A vacuum oven's window is a tempered pane, 268 x 268 x 12.7 mm, that floats in the door and is sucked onto a gasket 245 mm square. This part holds the pane from the front and round its edges, bedded on 1.5 mm silicone strips. The 5.3 kN of air load goes from glass to gasket and must not pass through it. From the pane's centre, four guide pins with 5 mm spigots are welded in at ±123 mm both ways, each inside an 11.5 mm spring that pushes with 27 N. The view through must be 216 mm square, and the surround is 277.6 mm square inside. The glass may warm by 180 K. Plan for 600 a year.

Glass must not touch metal, and metal must not reach the gasket. A shallow pan folded from laser-cut 1.21 mm 304 meets both.

Inside it measures 271 mm, which leaves 1.5 mm round the pane, just the strips' thickness. Steel outgrows glass by about 8e-6 x 268 x 180 = 0.4 mm, and the soft strips take that up. The walls are 13 mm high including the floor. With the strip under it the pane stands 2.4 mm proud, so only glass can meet the gasket.

The floor is cut out 224 mm square, clear of the view. The band left over is nearly 25 mm wide and gives each spring a full seat. Holes of 5.1 mm locate the pins' spigots for plug welding. Stainless needs no paint under hot glass; the tray is passivated with its pins in place.

CAD program (build123d, mm):

```python
"""Glass tray."""

from build123d import *

LEFT = (0, 1, 0)
UP = (0, 0, 1)
SIDES = (-1, 1)
SHEET = 1.21
CORNER_GAP, CORNER_RELIEF = 0.2, 0.8
GLASS = 268
PAD_T = 1.5
TRAY_DEPTH = 13
SIGHT = 216
GUIDE_SPAN = 246
GUIDE_SPIGOT = 5


def corners(wide, high):
    return [(a * wide / 2, b * high / 2) for a in SIDES for b in SIDES]


def folded(points, t, radius=None):
    """Section of a bent sheet that lies to the left of the line through points."""
    line = [Vector(p) for p in points]
    lefts = [Vector(UP).cross(b - a).normalized() for a, b in zip(line, line[1:])]
    other = [p + (a + b) * t / (1 + a.dot(b)) for p, a, b in zip(line, lefts[:1] + lefts, lefts + lefts[-1:])]
    with BuildSketch() as section:
        Polygon(*line, *other[::-1], align=None)
        for k in range(1, len(line) - 1):
            outer, inner = (line[k], other[k]) if lefts[k - 1].cross(lefts[k]).Z > 0 else (other[k], line[k])
            fillet(section.vertices().sort_by_distance(inner)[0], radius or t)
            fillet(section.vertices().sort_by_distance(outer)[0], (radius or t) + t)
    return section.sketch


def channel(wide, deep, t, lip=0, radius=None):
    """Section of a U that opens toward +y, with lips folded inward if asked."""
    half = [(wide / 2, 0), (wide / 2, deep)] + [(wide / 2 - lip, deep)] * bool(lip)
    return folded([(-x, y) for x, y in half[::-1]] + half, t, radius)


def pan(length, width, depth, t, lip=0, tab=0, gap=CORNER_GAP):
    """A sheet on z = 0 with four walls folded up and closed corners with reliefs.
    With a lip, the walls at the ends of x have it only as a tab, which leaves room for the brake's punch."""
    bend, short = 2 * t, 2 * (t + gap)
    with BuildPart() as part:
        for plane, across, along, wall, lipped in ((Plane.XZ, length, width, width - short, tab), (Plane.YZ, width, length, length, length - short)):
            extrude(plane * channel(across, depth / 2, t), along / 2 - bend - CORNER_RELIEF, both=True)
            with Locations(plane), GridLocations(across - t, 0, 2, 1), Locations((0, depth)):
                Box(t, depth - bend, wall, align=(Align.CENTER, Align.MAX, Align.CENTER))
                if lip:
                    Box(t, 2 * bend + t * (lipped == tab), lipped + short, mode=Mode.SUBTRACT)
            if lip:
                with BuildSketch(plane):
                    add(channel(across, depth, t, lip))
                    split(bisect_by=Plane((0, depth / 2, 0), z_dir=LEFT))
                extrude(amount=lipped / 2, both=True)
    return part.part


GUIDES = corners(GUIDE_SPAN, GUIDE_SPAN)

size = GLASS + 2 * PAD_T + 2 * SHEET
with BuildPart() as part:
    add(pan(size, size, TRAY_DEPTH, SHEET))
    with BuildSketch():
        RectangleRounded(SIGHT + 8, SIGHT + 8, 3)
    extrude(amount=SHEET, mode=Mode.SUBTRACT)
    with Locations(GUIDES):
        Hole(GUIDE_SPIGOT / 2 + 0.05)

result = part.part
```
